The battery of a small indoor robot hangs under its deck, and a teacher must be able to change it with only a screwdriver. Please design what holds it.

From the centre of the deck's underside, x right and y rearward: M3 threads at x ±40, y 0. The pack is 56 mm wide in x, 68 mm long and 19 mm high, and weighs 150 g. A foam pad on the deck presses on its top and should end up 5.5 mm thick. Two leads leave the pack's rear end at half height, at x 16 and 21.

Motor leads run fore and aft at x ±54, and the motors begin at y ±66. The floor is 57 mm below the deck; keep 10 mm of that free. Count on 15 N downwards when the robot is set down hard. 100 a year.

Two screws from below should release everything, so the cradle is one strap with feet. It is cut as a cross from 2 mm aluminium with arms 24 mm wide. One pair of arms forms the side walls and feet, the other the end tabs. The bends never meet, so no corner needs welding or a relief cut.

Inside it is 57 x 69 mm, which gives the pack 0.5 mm of play on each side. The height inside is 24.5 mm: the 19 mm pack plus 5.5 mm of squeezed foam. The cradle's underside stays 30.5 mm above the floor.

The end tabs rise 10 mm above the cradle's floor and stop the pack from sliding. They reach only to x ±12, so the leads pass beside the rear one.

Even with the whole 15 N at its middle, the floor sees 7.5 x 40 = 300 N mm on 16 mm³, or 19 MPa. The feet end at x ±46.5, inside the motor leads.

The model, in FreeCAD:

```python
"""Battery cradle. Its underside is z = 0, and the deck's underside is z = CRADLE_H."""

import FreeCAD as App
import Part
from FreeCAD import Vector

M3_CLEAR = 3.4
SHEET_T, BEND_R, SHEET_CORNER = 2, 2, 3
PACK_W, PACK_L, PACK_H = 56, 68, 19  # three 18650 cells
PAD_SQUEEZED = 5.5
CRADLE_ARM, CRADLE_PLAY, CRADLE_TAB, CRADLE_FOOT, CRADLE_SCREW_X = 24, 0.5, 12, 16, 40
CRADLE_H = PAD_SQUEEZED + PACK_H + SHEET_T
CRADLE_SCREWS = [(side * CRADLE_SCREW_X, 0) for side in (-1, 1)]


def bent_sheet(half, bends):
    """A strip CRADLE_ARM wide along y, from the x > 0 half of its XZ profile and the (inner, outer) corners of its bends."""
    profile = half + [(-x, z) for x, z in reversed(half)]
    points = [Vector(x, CRADLE_ARM / 2, z) for x, z in profile]
    sheet = Part.Face(Part.makePolygon(points + points[:1])).extrude(Vector(0, -CRADLE_ARM, 0))
    for inner, outer in bends:
        for (x, z), radius in ((inner, BEND_R), (outer, BEND_R + SHEET_T)):
            corners = [e for e in sheet.Edges
                       if abs(abs(e.CenterOfMass.x) - x) < 0.01
                       and abs(e.CenterOfMass.y) < 0.01
                       and abs(e.CenterOfMass.z - z) < 0.01]
            sheet = sheet.makeFillet(radius, corners)
    return sheet


wall, end = PACK_W / 2 + CRADLE_PLAY, PACK_L / 2 + CRADLE_PLAY
toe = wall + SHEET_T + CRADLE_FOOT

hat = bent_sheet(
    [(wall + SHEET_T, 0), (wall + SHEET_T, CRADLE_H - SHEET_T), (toe, CRADLE_H - SHEET_T), (toe, CRADLE_H), (wall, CRADLE_H), (wall, SHEET_T)],
    (((wall, SHEET_T), (wall + SHEET_T, 0)), ((wall + SHEET_T, CRADLE_H - SHEET_T), (wall, CRADLE_H))),
)
tabs = bent_sheet(
    [(end + SHEET_T, 0), (end + SHEET_T, CRADLE_TAB), (end, CRADLE_TAB), (end, SHEET_T)],
    (((end, SHEET_T), (end + SHEET_T, 0)),),
).rotated(Vector(0, 0, 0), Vector(0, 0, 1), 90)
cradle = hat.fuse(tabs).removeSplitter()

toes = [e for e in cradle.Edges
        if abs(abs(e.CenterOfMass.x) - toe) < 0.01
        and abs(abs(e.CenterOfMass.y) - CRADLE_ARM / 2) < 0.01]
cradle = cradle.makeFillet(SHEET_CORNER, toes)
tab_corners = [e for e in cradle.Edges
               if abs(e.CenterOfMass.z - CRADLE_TAB) < 0.01
               and abs(abs(e.CenterOfMass.x) - CRADLE_ARM / 2) < 0.01]
cradle = cradle.makeFillet(SHEET_CORNER, tab_corners)

for x, y in CRADLE_SCREWS:
    cradle = cradle.cut(Part.makeCylinder(M3_CLEAR / 2, CRADLE_H + 2, Vector(x, y, -1)))

result = cradle
Part.show(result)
```
